An optical code wheel has to turn with a motor shaft without any play, since a robot's position is read from it. Please design its hub.

Datum is the shoulder on the shaft where the hub rests, z = 0. The shoulder is Ø25 with a 0.3 mm chamfer. Above it the shaft is Ø21.96, with two flats 20.0 apart. The wheel is a ring of 30 bore, 58 outside and 0.7 thick, bonded with its underside at z = 4. At z = 5 a flat shim, Ø22 to Ø30, presses down with 470 N from a brake spring.

A circuit board lies 0.4 mm below z = 0, and the read head reaches in to Ø52. Speed is 2,020 rpm. The hub must come off again for service. Two per robot, so 4,000 a year.

The round part of the bore does the centring, at Ø22 with 0.02 mm a side. The flats only drive, so I give them 0.06 mm a side; tight on both, the hub might not go on. One M2 set screw bears on a flat and draws the bore to one side, which takes out the play and still lets the hub come off.

The body is Ø32 and 4 mm high, then a neck of just under Ø30 rises 1 mm. The neck centres the wheel, which lies on a ledge 1 mm wide. It also stands 0.3 mm above the wheel, so the brake spring presses on steel and not on the wheel.

A 45° mouth, Ø22.8 at the bottom, clears the corner of the shaft's shoulder. The ring that still bears has about 60 mm², so 470 N gives 8 MPa. It is turned from free-cutting steel, broached for the flats, tapped and blackened.

The model, in build123d:

```python
"""Large encoder hub. Sits on the shaft's shoulder. Its set screw bears on one flat and draws the bore tight, so that the code wheel has no play."""

from types import SimpleNamespace
from build123d import *

MOUTH_WALL = 5.5
SLIP = 0.02  # a side, off a pilot
HEX_HEAD = {3: (5.5, 2), 4: (7, 2.8), 6: (10, 4), 8: (13, 5.3)}  # ISO 4017: over flats, high
WASHER = {3: (3.2, 7, 0.5), 4: (4.3, 9, 0.8), 6: (6.4, 12, 1.6), 8: (8.4, 16, 1.6)}  # ISO 7089: bore, across, thick
OUT_SEAL_Z, TUBE_SEAT = -3, 4
SEAL_LIP = 1
WIRE_TUBE_WALL = 1.5
WIRE_TUBE_STEP = 0.5
SHIELD_T = 4
SHIELD_LIP = 1.5
PRELOAD_GAP = 1
POST_LONG = 27
BOSS_H = 4
BOARD_T = 1.6
COVER_T = 1.52
BUSH_FLANGE = 1.6
BUSH_JOURNAL = 3.3
BUSH_END_PLAY = 0.5
HUB_GAP = 0.4
HUB_BODY = 4
HUB_NECK = 1
DISC_SEAT = 1
HUB_SCREW, HUB_SCREW_ANGLE, HUB_FLAT_PLAY = (2, 4), 90, 0.06  # the round of the bore centres the hub; its flats have this room a side
SENSOR = (14, 16, 5)  # magnetic read head, beside its ring
SENSOR_GAP = 0.4
MAGNET_T = 5
MAGNET_WALL = 3
STAR_T = 1.9
PRESSURE_T = 1.21
FRICTION_T = 0.8
BRAKE_SPRING_FITTED = 5
SHIM_T = 0.5
GUIDE_ROOM = 7
ROD_R = 1
FLAT_RING_T = 1.3
FLAT_RING_SQUEEZE = 0.5
END_BEAD_T = 0.9
TIE_FROM_EDGE = 6.5


class JointSize(SimpleNamespace):
    """The sizes of one joint module, and the levels that follow from them."""

    def __init__(self, **sizes):
        super().__init__(**sizes)
        self.port_r = self.r - 0.5
        self.inner_r = self.r - self.wall
        self.gear_top = self.race_z + self.race_h + self.brim_t
        self.front_z = self.gear_top + SEAL_LIP + self.seal_h + 0.5
        self.rear_z = self.deck - SHIELD_LIP - PRELOAD_GAP - self.bearing_h
        self.can_top = self.deck - SHIELD_T
        self.can_r = self.stator_r + self.wall
        self.board_z = self.deck + BOSS_H
        self.board_top = self.board_z + BOARD_T
        self.board_r = self.inner_r - 1
        self.hub_z = self.board_top + HUB_GAP
        self.disc_z = self.hub_z + HUB_BODY
        self.hub_r = self.spring_r + DISC_SEAT
        self.shim_z = self.disc_z + HUB_NECK
        self.spring_z = self.shim_z + SHIM_T
        self.pressure_z = self.spring_z + BRAKE_SPRING_FITTED
        self.star_z = self.pressure_z + PRESSURE_T + FRICTION_T
        self.clip_z = self.star_z + STAR_T + FRICTION_T + PRESSURE_T
        self.shaft_top = self.clip_z + 2.5
        self.shaft_foot = OUT_SEAL_Z - self.seal_h
        self.boss_z = self.shaft_foot - TUBE_SEAT
        self.cover_z = self.board_top + POST_LONG
        self.magnet_z = self.cover_z - BUSH_FLANGE - BUSH_END_PLAY - MAGNET_T
        self.magnet_r = self.tube_r + MAGNET_WALL
        self.wire_r = self.tube_r + WIRE_TUBE_STEP - WIRE_TUBE_WALL
        self.tube_top = self.cover_z - BUSH_FLANGE + BUSH_JOURNAL - BUSH_END_PLAY
        self.cover_top = self.cover_z + COVER_T
        self.pin_at = self.disc_r + GUIDE_ROOM
        self.star_r = self.pin_at - ROD_R - 1
        self.cover_r = self.pin_at + 2
        self.tie_at = self.cover_r - TIE_FROM_EDGE
        self.sensor_at = self.magnet_r + SENSOR_GAP + SENSOR[0] / 2
        self.collar_z = self.flange_t + WASHER[self.bolt][2] + HEX_HEAD[self.bolt][1] + 0.1 + END_BEAD_T
        self.band_r = self.r - FLAT_RING_T
        self.band_free = self.band_gap + FLAT_RING_SQUEEZE
        self.key_seat = self.port_r - 0.4
        self.mouth_r = self.spigot_r - MOUTH_WALL
        self.lid_angles = [(k + 0.5) * 360 / len(self.lid_posts) for k in range(len(self.lid_posts))]


LARGE = JointSize(
    name="Large", r=75, port_z=89.3, port_x=86.7, wall=4, rim=144.5, rim_slope=17.5, top=168, top_slope=6, crown=10, lid_at=66, lid_posts=(18, 12, 6, 6, 12, 18),
    bolt=6, bolts=10, bolt_at=67, bolt_length=16, twist=10, flange_t=4, seam=11, band_gap=3, spigot_r=60, key_length=16, collar_r=69, collar_t=2.5,
    gear=32, gear_r=71, race_r=58, race_z=17, race_h=23.4, brim_t=3.6, spline_r=55, teeth_r=41, teeth_h=14, ring_h=13,
    gear_bolt=5, gear_bolts=12, gear_bolt_at=66, gear_bolt_length=35, out_bolts=16, out_bolt_at=50, out_bolt_length=16, brim_ring=(115, 2), spline_ring=(87, 1.5),
    stator_r=50, rotor_r=29.5, stack_z=59, stack_h=42, turns_h=8, deck=116, shield_bolts=4,
    bearing="6805", shaft_r=12.5, bearing_r=18.5, bearing_h=7, bearing_mid=14.4, end_r=11, bore_r=8, tube_r=7, seal_h=4, seal_r=16, out_seal_r=14,
    clip_r=10.5, clip_t=1.2, cam_key=(3, 12, 1.8), flats=20, spring_r=15, spring_t=0.48, spring_turns=7, spring_free=7.7, spring_newtons=470, shim_r=15,
    disc_r=29, star=(6, 13, 8), head_angle=120, pin_angle=240, flat_x=62,
    sockets={"J1": (50, 183), "J2": (53, -7), "J3": (50, 197), "J4": (54, -19), "J5": (52, 15), "J6": (54, 254), "J7": (46, 166)})
UP = (Align.CENTER, Align.CENTER, Align.MIN)


def radial(r, angle, z):
    """A place whose z points away from the axis."""
    return Pos(0, 0, z) * Rot(0, 0, angle) * Pos(r, 0, 0) * Rot(0, 90, 0)


def profile(*corners):
    """A half section through corners (r, z). A third number breaks that corner: a chamfer, or a radius if negative."""
    with BuildSketch(Plane.XZ) as half:
        with BuildLine():
            Polyline(*[corner[:2] for corner in corners], close=True)
        make_face()
        for r, z, size in (corner for corner in corners if len(corner) == 3):
            vertex = half.vertices().sort_by_distance((r, z, 0))[0]
            if size > 0:
                chamfer(vertex, size)
            else:
                fillet(vertex, -size)
    return half.sketch


def flatted_bore(s, play, flat_play):
    """Fits the shaft's upper end."""
    with BuildSketch(mode=Mode.PRIVATE) as bore:
        Circle(s.end_r + play)
        Rectangle(4 * s.end_r, s.flats + 2 * (flat_play + play), mode=Mode.INTERSECT)
    return bore.sketch


s = LARGE

neck, top, hole, mouth = s.spring_r - SLIP, HUB_BODY + HUB_NECK, s.flats / 2 - 0.2, s.end_r + 0.4
with BuildPart() as hub:
    revolve(profile((hole, mouth - hole), (mouth, 0), (s.hub_r, 0), (s.hub_r, HUB_BODY), (neck, HUB_BODY), (neck, top, 0.3), (hole, top)), Axis.Z)
    extrude(flatted_bore(s, 0, HUB_FLAT_PLAY), top, mode=Mode.SUBTRACT)
    with Locations(radial(0, HUB_SCREW_ANGLE, HUB_BODY / 2)):
        Cylinder(HUB_SCREW[0] / 2, s.hub_r + 1, align=UP, mode=Mode.SUBTRACT)

result = hub.part
```
